Exhaust gas leaves a vacuum pump through a 31 mm port in a flat on its base, and this pipe leads it to a separate KF40 flange ring. All distances are from that flat, where an O-ring groove of 33.3 to 38.7 mm diameter surrounds the port. Outside the groove the flat has four M4 threads, 10 mm deep, evenly spaced on a 48 mm circle about the port. The ring's socket, 36.58 mm in bore, runs from 21 mm to a shoulder at 24 mm; beyond it the ring's bore is 34 mm, and its 55 mm rim ends at 30 mm. A hose can pull down on the rim with 200 N; inside is process gas with chlorine and fluorine compounds at about 1 mbar, both joints must be helium-tight, and the yearly number is 500.

Chlorine and fluorine compounds pass through, so the stub is 304, turned in one piece: a 56 × 4 mm plate that closes the O-ring, and a tube.

- Bore: 31 mm like the port, so the gas meets no step.
- Outer end: 36.5 mm across, it enters the ring's socket with 0.04 mm all round and stops on the shoulder at 24 mm.
- Weld: made from inside, so no crevice is left open to the vacuum. The tube's inner edge is rounded by 1.5 mm, out to the ring's 34 mm bore, which lays the seam open to a torch in the mouth.
- Bolts: four M4 on a 48 mm circle. The rim hides them from the front, so they have hexagon heads for a spanner from the side. At 14.8 mm overall they fit into the 17 mm between plate and ring.
- Hose pull: 200 N × 26 mm ÷ 2,290 mm³ = 2.3 MPa at the tube's root.

The model, in build123d:

```python
"""Outlet stub."""

from collections import namedtuple
from build123d import *

Ring = namedtuple("Ring", "radius count start")  # a circle of holes
Port = namedtuple("Port", "azimuth flat z bore seal screws thread")
DOWN = (Align.CENTER, Align.CENTER, Align.MAX)
CLEAR = {3: 3.4, 4: 4.5, 5: 5.5, 6: 6.6, 10: 12}
OUTLET = Port(22.5, 115, -40, 31, (34, 2), Ring(24, 4, 45), 4)
PORT_T = 4
OUTLET_L, OUTLET_WELD = 30, 6
OUTLET_D = 56
OUTLET_TUBE = 36.5


def around(ring, z=0):
    return [Rot(0, 0, ring.start + 360 / ring.count * i) * Pos(ring.radius, 0, z) for i in range(ring.count)]


def section(*corners):
    """Half section of a turned piece. A corner is (r, z), or (r, z, chamfer or fillet, size)."""
    with BuildSketch(Plane.XZ) as sketch:
        Polygon(*[corner[:2] for corner in corners], align=None)
        for r, z, blend, size in (corner for corner in corners if len(corner) > 2):
            blend(sketch.vertices().sort_by_distance((r, z))[0], size)
    return sketch.sketch


def drill(places, d, depth):
    with Locations(*places):
        Cylinder(d / 2, depth, align=DOWN, mode=Mode.SUBTRACT)


bore, end = OUTLET.bore / 2, OUTLET_L - OUTLET_WELD
with BuildPart() as stub:  # the rounded lip carries the inside weld
    revolve(section((bore, 0), (OUTLET_D / 2, 0), (OUTLET_D / 2, PORT_T), (OUTLET_TUBE / 2, PORT_T), (OUTLET_TUBE / 2, end, chamfer, 0.3), (bore, end, fillet, 1.5)))
    drill(around(OUTLET.screws, PORT_T), CLEAR[4], PORT_T)

result = stub.part
```
